In a crawler's chain tensioner, a compression spring (11 mm outside, 1.4 mm wire, 40 mm long as fitted, pressing with about 63 N at the end of the swing) stands on a plastic rail and pushes up a pivoted arm; the part wanted keeps the spring upright and stops the arm when it has swung 9° down. Measured from the rail's top face, which has a hole 6 mm across and 9 mm deep on the spring's axis, the arm's pivot is 42.5 mm up and 38.5 mm to one side, and the arm's flat underside lies 1 mm below the pivot's axis when level. A jerk of the chain can bring the arm down with about 110 N, hot water and degreaser wash over everything, and 400 pieces a year are required.

One turned piece can be the spring's guide, its lower seat and the arm's stop. The pin is 7.5 mm thick inside the spring's 8.2 mm bore, so the coils slide freely but cannot buckle.

Its height follows from the stop. At 9° the arm first meets the pin's far edge, 41.75 mm from the pivot, where its underside has come down to 42.5 − 6.6 − 1 = 34.9 mm above the rail. The pin ends there.

The spring needs 40 mm below a seat at 41.5, which leaves 1.5 mm for a flange. At 12 mm across it carries the whole spring and spreads the load: with about 63 N of spring force, 173 N on 85 mm² is 2 MPa, light for plastic. A spigot 8 mm long and 0.1 mm oversize presses into the rail. The material is 303 stainless, for the wash.

The part in build123d (millimetres):

```python
"""Spring post."""

import math
from build123d import *

LEAD_IN = 0.5
AXLE_Z = 58.5
STANDOFF_Y = 70.5
STANDOFF_Z = 25
PIVOT_AT = (-STANDOFF_Y, AXLE_Z + STANDOFF_Z)
ARM_SWING = 9
ARM_SEAT, SPRING_Y = 1, -32  # the spring's seat lies ARM_SEAT under the pivot
RAIL_Z = AXLE_Z - STANDOFF_Z
RAIL_HALF_H = 7.5
RAIL_HIGH = RAIL_Z + RAIL_HALF_H
POST_D, POST_FLANGE_D, POST_FLANGE_T, POST_SPIGOT_D, POST_SPIGOT_L = 7.5, 12, 1.5, 6, 8
POST_H = round(PIVOT_AT[1] - (SPRING_Y - PIVOT_AT[0] + POST_D / 2 - LEAD_IN) * math.tan(math.radians(ARM_SWING)) - ARM_SEAT - RAIL_HIGH, 1)
C = LEAD_IN
POST_SKIN = [(POST_SPIGOT_D - 2 * C, -POST_SPIGOT_L), (POST_SPIGOT_D + 0.1, C - POST_SPIGOT_L), (POST_SPIGOT_D + 0.1, 0), (POST_FLANGE_D, 0), (POST_FLANGE_D, POST_FLANGE_T),
             (POST_D, POST_FLANGE_T), (POST_D, POST_H - C), (POST_D - 2 * C, POST_H)]


def outline(corners):
    """A polygon; a third number rounds that corner."""
    with BuildSketch() as sketch:
        Polygon(*[c[:2] for c in corners], align=None)
        for x, y, radius in [c for c in corners if len(c) == 3]:
            fillet(sketch.vertices().sort_by_distance((x, y, 0))[0], radius)
    return sketch.sketch


def half_section(skin, bore=None):
    """The section of a turned piece, ready to be revolved about z."""
    bore = bore or [(0, skin[0][1]), (0, skin[-1][1])]
    return Plane.XZ * outline([(d / 2, *rest) for d, *rest in skin + bore[::-1]])


with BuildPart() as post:
    revolve(half_section(POST_SKIN), Axis.Z)

result = post.part
```
